- The fixed end of a wet clutch pack: it takes the clamp force and passes it to the shaft.
- Datum: a shaft shoulder, 50 mm across, facing rearward.
- Shaft spline: 36 teeth, module 1.25, 25-degree flanks, 47.5 mm outside, starting 13.5 mm behind the datum.
- The pack begins 16.5 mm behind the datum and presses with 7.6 kN between 108 and 134 mm diameter. Its first plate turns with the shaft.
- A thrust washer, 55 x 78 x 1 mm, must be centred and backed 7.3 mm behind the datum.
- The clutch drum turns around it: floor at 6 mm, from 82 mm diameter outward; teeth reaching in to 136 mm diameter.
- Hot oil, up to 120 °C.
- 150,000 a year.

The force arrives near the rim and leaves at the shaft, so this is a plate in bending. It is 132 mm across and 8 mm thick, with a hub that reaches forward to the shoulder. At the hub the plate is 9.2 mm thick. Treated as a radial cantilever, it sees 7,600 × (60.5 - 27.4) / (2π × 27.4) = 1,460 N·mm per mm, or about 104 MPa.

The hub is 54.7 mm across and centres the thrust washer. A step 78 mm wide and 1.2 mm high backs the washer, and beyond it the plate stands 2.5 mm clear of the drum's floor.

The first clutch plate doesn't slip on it, but can pass it the torque of one friction face: 7,600 N × 0.12 × 0.0605 m = 55 N·m, at a friction value of 0.12. The short engagement at the rear, 3 mm, is enough: the spline's flanks see about 12 MPa.

All shapes lie along one axis in a few levels, which suits sintered steel at this volume. The plate is hardened, and its pack face is ground flat.

The part in CadQuery (millimetres):

```python
"""End plate. z runs rearward along the shaft; the datum shoulder is at z = 58.5, JOURNAL_END."""

from math import acos, cos, degrees, pi, radians, sin, tan
import cadquery as cq


def polar(r, angle):
    return r * cos(radians(angle)), r * sin(radians(angle))


PRESSURE = 25  # flank angle of the spline, in degrees
CREST_PLAY = 0.4
CLUTCH_SPLINE = (1.25, 36, 47.5)
JOURNAL_END = 58.5
WASHER_Y = 64.7
WASHER_BORE = 55
PACK_Y = 75
PRESS_D = 132
SLIDE_PLAY = 0.12


def revolved(profile):
    """A closed profile of (diameter, height), revolved about z."""
    points = [(d / 2, h) for d, h in profile]
    return cq.Workplane("XZ").polyline(points).close().revolve(360, (0, 0), (0, 1))


def solid(profile):
    return [(0, profile[0][1]), *profile, (0, profile[-1][1])]


def flank(m, z, d, pressure, thin):
    """Half the angle that an involute tooth spans at diameter d."""
    involute = lambda a: tan(a) - a
    a = radians(pressure)
    return degrees((pi / 2 - thin / m) / z + involute(a) - involute(acos(min(1, m * z * cos(a) / d))))


def spline_outline(m, z, diameters, pressure, play):
    sides = [(d, -1) for d in diameters] + [(d, 1) for d in reversed(diameters)]
    corners = [polar(d / 2, 360 * k / z + side * flank(m, z, d, pressure, -play)) for k in range(z) for d, side in sides]
    return [(round(x, 2), round(y, 2)) for x, y in corners]


def spline_hole(spline, y0, y1, play, crest=CREST_PLAY):
    """The hole that takes a splined shaft, as a solid to cut away."""
    m, z, od = spline
    points = spline_outline(m, z, (m * (z - 1), od + crest), PRESSURE, play)
    return cq.Workplane("XY", origin=(0, 0, y0)).polyline(points).close().extrude(y1 - y0)


stock = 0

step = WASHER_Y + 1.1
plate = revolved(
    solid([(WASHER_BORE - 0.3, JOURNAL_END), (WASHER_BORE - 0.3, step), (78, step), (79, 67), (PRESS_D, 67), (PRESS_D, PACK_Y + stock)])
).cut(spline_hole(CLUTCH_SPLINE, JOURNAL_END, PACK_Y + 1, SLIDE_PLAY))

result = plate
```
